Three small magnetic sensors have to stand upright on a circuit board and face the rim of a turning ring. Heights are from the board, radii from the shaft axis.

- Ring: 24 mm across, eight poles on its rim, from 1 to 6 mm high.
- Sensors: 4.1 mm wide, 3 mm high, 1.5 mm thick, centred 13.6 mm out at -30°, 0° and 30°. Their sensing faces look at the ring at half its height.
- Three leads each, 1.27 mm apart, run down into the board.
- Board: 2 mm thick, with two 2 mm holes 16 mm out at ±52°.
- Room: nothing beyond radius 19.5 mm.
- The sensors are glued in, then soldered. The motor runs warm.
- One to a motor, 6,000 a year.

The angle between the sensors sets the motor's timing, so one moulding fixes all three. Glass-filled PBT keeps its size in a warm motor and stands the soldering nearby.

A curved wall, from radius 12.7 to 16 mm and 5.5 mm high, holds three pockets. They are open toward the ring, so no plastic lies in the 0.85 mm gap between sensor and rim. Each pocket is 4.5 mm wide at its mouth and has its floor at 2 mm, which puts the sensor's middle at 3.5 mm, level with the ring's. A narrower way below lets the leads through to the board. The pockets open upward with 1° of draft, so the mould needs no slides.

A 1.5 mm flange out to radius 18.5 mm gives the glue area on the board. Two pegs, 1.8 mm across and 2 mm long, set the holder's place.

CAD program (CadQuery, mm):

```python
"""Sensor holder. Three pockets keep the sensors upright and 30 degrees apart; z = 0 lies on the board."""

import math
import cadquery as cq

EDGE = 0.3
MOULD_PLAY = 0.2
BOARD_T = 2
HALL_R, HALL_ANGLES = 13.6, (-30, 0, 30)  # 120 electrical degrees apart
HALL_W = 4.1
HALL_T = 1.5
HALL_Z = 2
HALL_PITCH = 1.27
HOLDER_IN, HOLDER_OUT, HOLDER_H, HOLDER_ANGLE = 12.7, 16, 5.5, 46
FLANGE_R, FLANGE_T, FLANGE_ANGLE = 18.5, 1.5, 60
PEG_D, PEG_R, PEG_ANGLE = 2, 16, 52


def polar(r, angle):
    return r * math.cos(math.radians(angle)), r * math.sin(math.radians(angle))


def strip(x0, x1, wide):
    return cq.Sketch().push([((x0 + x1) / 2, 0)]).rect(x1 - x0, wide)


def sector(r0, r1, half, corner):
    """A piece of a ring, half degrees to each side of the x axis."""
    return (
        cq.Sketch()
        .segment(polar(r0, -half), polar(r1, -half))
        .arc(polar(r1, -half), polar(r1, 0), polar(r1, half))
        .segment(polar(r1, half), polar(r0, half))
        .arc(polar(r0, half), polar(r0, 0), polar(r0, -half))
        .assemble()
        .vertices()
        .fillet(corner)
    )


def drafted(sketch, z0, z1, angle):
    """The sketch raised or sunk from z0 to z1, narrowing as it goes."""
    return cq.Workplane("XY", origin=(0, 0, z0)).placeSketch(sketch).extrude(z1 - z0, taper=angle)


holder = drafted(sector(HOLDER_IN - 0.1, FLANGE_R, FLANGE_ANGLE, corner=1), 0, FLANGE_T, 1)
holder = holder.union(drafted(sector(HOLDER_IN, HOLDER_OUT, HOLDER_ANGLE, corner=0.6), FLANGE_T, HOLDER_H, 1))

pocket = drafted(strip(HOLDER_IN - 2, HALL_R + (HALL_T + MOULD_PLAY) / 2, HALL_W + 2 * MOULD_PLAY), HOLDER_H, HALL_Z, 1)
leads = drafted(strip(HOLDER_IN - 2, HALL_R + 0.4, 2 * HALL_PITCH + 0.8), HALL_Z, 0, 1)  # way for the leads
for a in HALL_ANGLES:
    holder = holder.cut(pocket.rotate((0, 0, 0), (0, 0, 1), a))
    holder = holder.cut(leads.rotate((0, 0, 0), (0, 0, 1), a))

pegs = (
    cq.Workplane("XY")
    .pushPoints([polar(PEG_R, a) for a in (-PEG_ANGLE, PEG_ANGLE)])
    .circle((PEG_D - MOULD_PLAY) / 2)
    .extrude(-BOARD_T)
)
holder = holder.union(pegs).faces("<Z").edges().chamfer(EDGE)

result = holder
```
